A drone's motor controller sits under its motor, in a removable cap. Depths are measured down from the seam between cap and motor mount.

- The mount is 50 mm across at the seam. A ring of 46.8 mm reaches 7 mm down into the cap, with M2.5 threads 3.5 mm down, 140° and 220° from outward.
- On the arm's side the wire duct, a bored block 18 mm wide with small flares, crosses the cap's wall down to 7 mm.
- Motor screw heads reach 2.5 mm down.
- Controller: 30 x 22 mm, 9.7 high with its sockets, on thermal tape. It gives off about 5 W. Phase leads of 2.2 mm cross above it, and two power leads of 3.5 mm, which run between the screw heads.
- Air: the propeller's wash, from above. Dry weather.
- On two arms, the folded pod's outer lower rim rests lightly on a 25 mm carbon tube.
- 900 a year; low mass.

The cap is also the controller's heat sink, so it is aluminium: turned from 6061, with the notch and vents milled afterwards. Wall and floor are 1.5 mm.

Its depth adds up from the contents: 2.5 mm of screw heads, 9.7 of controller, 1.5 of floor, and 3.3 left for the phase leads, so 17 mm in all. The thicker power leads pass between the heads, where 5.8 mm is free.

The 47 mm bore slides over the mount's ring with 0.1 mm all round. Two 2.7 mm holes match its threads, so the cap comes off with two screws. A notch 21 mm wide, down to 7.2 mm, clears the block on the arm's side.

Two slots of 18 x 4 mm go through the floor beside the controller, 2.5 mm clear of it, and let air through. The lower rim is rounded to 2.5 mm, so that no sharp edge touches the carbon tube.

CAD program (build123d, mm):

```python
"""Pod cap. Its floor's underside is z = 0, the seam is z = 17, and +X points outward along the arm.

POD_SEAM, POD_LOW, CAP_SCREW_Z and CAP_NOTCH_LOW are heights from the arm's axis, which is 6 above the seam.
"""

from math import cos, radians, sin
from build123d import *

EDGE = 0.5
CLEAR = {1.6: 1.8, 2.5: 2.7, 3: 3.4}
POD_D = 50
POD_SEAM = -6
POD_LOW = -23
CAP_WALL, CAP_ROUND, CAP_SCREW_Z, CAP_SCREWS = 1.5, 2.5, -9.5, (140, 220)
CAP_NOTCH, CAP_NOTCH_LOW = 21, -13.2
VENT_W, VENT_L, VENT_Y = 4, 18, 15.5
UP = (Align.CENTER, Align.CENTER, Align.MIN)


def polar(radius, angle, aside=0):
    a = radians(angle)
    return radius * cos(a) - aside * sin(a), radius * sin(a) + aside * cos(a)


height = POD_SEAM - POD_LOW
with BuildPart() as cap:
    Cylinder(POD_D / 2, height, align=UP)
    fillet(cap.edges().sort_by(Axis.Z)[0], CAP_ROUND)
    chamfer(cap.edges().sort_by(Axis.Z)[-1], EDGE)
    with Locations((0, 0, CAP_WALL)):
        Cylinder(POD_D / 2 - CAP_WALL, height, align=UP, mode=Mode.SUBTRACT)
    chamfer(cap.faces().sort_by(Axis.Z)[-1].inner_wires()[0].edges(), 0.3)
    with Locations((-POD_D / 2, 0, CAP_NOTCH_LOW - POD_LOW)):  # notch for the wire duct
        Box(20, CAP_NOTCH, height, align=UP, mode=Mode.SUBTRACT)
    with BuildSketch():
        with Locations((0, VENT_Y), (0, -VENT_Y)):
            SlotOverall(VENT_L, VENT_W)
    extrude(amount=CAP_WALL, mode=Mode.SUBTRACT)
    for angle in CAP_SCREWS:
        with BuildSketch(Plane((0, 0, CAP_SCREW_Z - POD_LOW), z_dir=(*polar(1, angle), 0))):
            Circle(CLEAR[2.5] / 2)
        extrude(amount=POD_D, mode=Mode.SUBTRACT)

result = cap.part
```
